A waiter figure holds its tray on two open hands; this is the left one, palm up. The right hand is a separate job.

The datum is the wrist's centre. The forearm rises toward the hand at 15 degrees and ends 58 mm across. A 25 mm steel tube comes out of it along the same axis and reaches 60 mm into the hand. The tray's support stands on two rubber buffers of 20 mm diameter, each with an M5 stud 7 mm long. Their level seats are 35.5 mm above the wrist's centre, 37 and 101 mm ahead of it.

At worst, someone presses on the front corner of a full tray: the front buffer then pushes down with 340 N, and the rear one pulls up with 145 N. Everything above the seats must stay free for the tray. Guests see the hand from close by, so it should read as a hand. 150 a year.

Palm, fingers and thumb make a free shape, and left and right differ. At 150 of each a year I print it in PETG and paint it navy.

The top is cut flat, level with the buffer seats. From a 54 mm round wrist the body widens to 78 mm and thins from about 53 mm to 12 mm at the fingertips. Three 2 mm slots, 20 mm deep, part the fingers, and a 20 mm thumb points outward.

The steel tube enters a 25.4 mm bore, 61 mm deep. Adhesive fills the 0.2 mm gap round it, and keeps the hand from turning or sliding off. It is printed from the wrist upward, so the bore ends in a 45 degree cone that needs no support.

Two 6 mm holes, 9 mm deep, take M5 inserts. The rear one stops about 3 mm above the bore. The front one lies 43 mm beyond the tube's end: 340 N there makes 14.6 N m, about 0.8 MPa in a solid section 78 × 38 mm.

The part in FreeCAD (millimetres):

```python
"""Left hand. Drawn where it stands on the robot (z up from the floor, -y forward), then moved:
the result has its origin at the wrist's centre, z along the forearm into the hand, the thumb toward +x,
and the palm toward +y, leaning 15 degrees toward +z."""

import math
import FreeCAD as App
import Part
from FreeCAD import Vector

SHOULDER_Z = 1040
ARM_LEAN = 15  # the upper arm leans forward, and the forearm rises, by so much
UPPER_ARM, FOREARM = 305, 205  # shoulder to elbow, elbow to wrist
ELBOW_Y = -UPPER_ARM * math.sin(math.radians(ARM_LEAN))
ELBOW_Z = SHOULDER_Z - UPPER_ARM * math.cos(math.radians(ARM_LEAN))
PALM_Z, WRIST_R = 834, 27
HAND = [(-300, 64, 781), (-345, 78, 796), (-385, 78, 812), (-412, 70, 822)]  # y, width and underside
CORE_D = 25
CORE_REACH = 265
BUFFER_Y = (-314, -378)


def rod(d, start, way, length):
    return Part.makeCylinder(d / 2, length, start, way)


def turned(*outline):
    """A body of revolution about z, from radii and heights."""
    points = [Vector(r, 0, z) for r, z in outline]
    face = Part.Face(Part.makePolygon(points + points[:1]))
    return face.revolve(Vector(0, 0, 0), Vector(0, 0, 1), 360)


def rounded_rectangle(width, high, r, place):
    """A centred rectangle with round corners, drawn in XY and then placed."""
    x, y = width / 2, high / 2
    k = r * (1 - math.sqrt(0.5))  # from a side to the middle of the corner's arc
    curves = [
        Part.LineSegment(Vector(-x + r, -y, 0), Vector(x - r, -y, 0)),
        Part.Arc(Vector(x - r, -y, 0), Vector(x - k, -y + k, 0), Vector(x, -y + r, 0)),
        Part.LineSegment(Vector(x, -y + r, 0), Vector(x, y - r, 0)),
        Part.Arc(Vector(x, y - r, 0), Vector(x - k, y - k, 0), Vector(x - r, y, 0)),
        Part.LineSegment(Vector(x - r, y, 0), Vector(-x + r, y, 0)),
        Part.Arc(Vector(-x + r, y, 0), Vector(-x + k, y - k, 0), Vector(-x, y - r, 0)),
        Part.LineSegment(Vector(-x, y - r, 0), Vector(-x, -y + r, 0)),
        Part.Arc(Vector(-x, -y + r, 0), Vector(-x + k, -y + k, 0), Vector(-x + r, -y, 0)),
    ]
    wire = Part.Wire([c.toShape() for c in curves])
    wire.Placement = place
    return wire


FOREARM_WAY = App.Rotation(Vector(1, 0, 0), -ARM_LEAN).multVec(Vector(0, -1, 0))
WRIST = App.Placement(
    Vector(0, ELBOW_Y, ELBOW_Z) + FOREARM_WAY * FOREARM,
    App.Rotation(Vector(1, 0, 0), 90 - ARM_LEAN),
)
side = 1

sections = [rounded_rectangle(2 * WRIST_R, 2 * WRIST_R, WRIST_R - 1, WRIST)]
for y, width, under in HAND:
    high = PALM_Z + 3 - under
    place = App.Placement(Vector(0, y, under + high / 2), App.Rotation(Vector(1, 0, 0), 90))
    sections.append(rounded_rectangle(width, high, min(0.45 * high, 22), place))
palm = Part.makeLoft(sections, True, False, False, 8)

root = Vector(side * 22, HAND[0][0] - 6, PALM_Z - 16)
thumb = rod(20, root, Vector(side * 0.55, -1, 0.08), 58)
tip = min(thumb.Edges, key=lambda e: e.CenterOfMass.y)
palm = palm.fuse(thumb.makeFillet(9, [tip])).removeSplitter()
palm = palm.cut(Part.makeBox(200, 300, 100, Vector(-100, -500, PALM_Z)))

cuts = []
for x in (-18, 0, 18):
    cuts.append(Part.makeBox(2, 40, 60, Vector(x - 1, HAND[-1][0] - 20, PALM_Z - 30)))  # between the fingers
for y in BUFFER_Y:
    cuts.append(rod(6, Vector(0, y, PALM_Z), Vector(0, 0, -1), 9))
palm = palm.cut(cuts)

bore, depth = CORE_D / 2 + 0.2, CORE_REACH - FOREARM + 1
whole = palm.transformed(WRIST.inverse().toMatrix())
whole = whole.cut(turned((0, 0), (bore + 0.6, 0), (bore, 0.6), (bore, depth), (0, depth + bore)))

result = whole
Part.show(result)
```
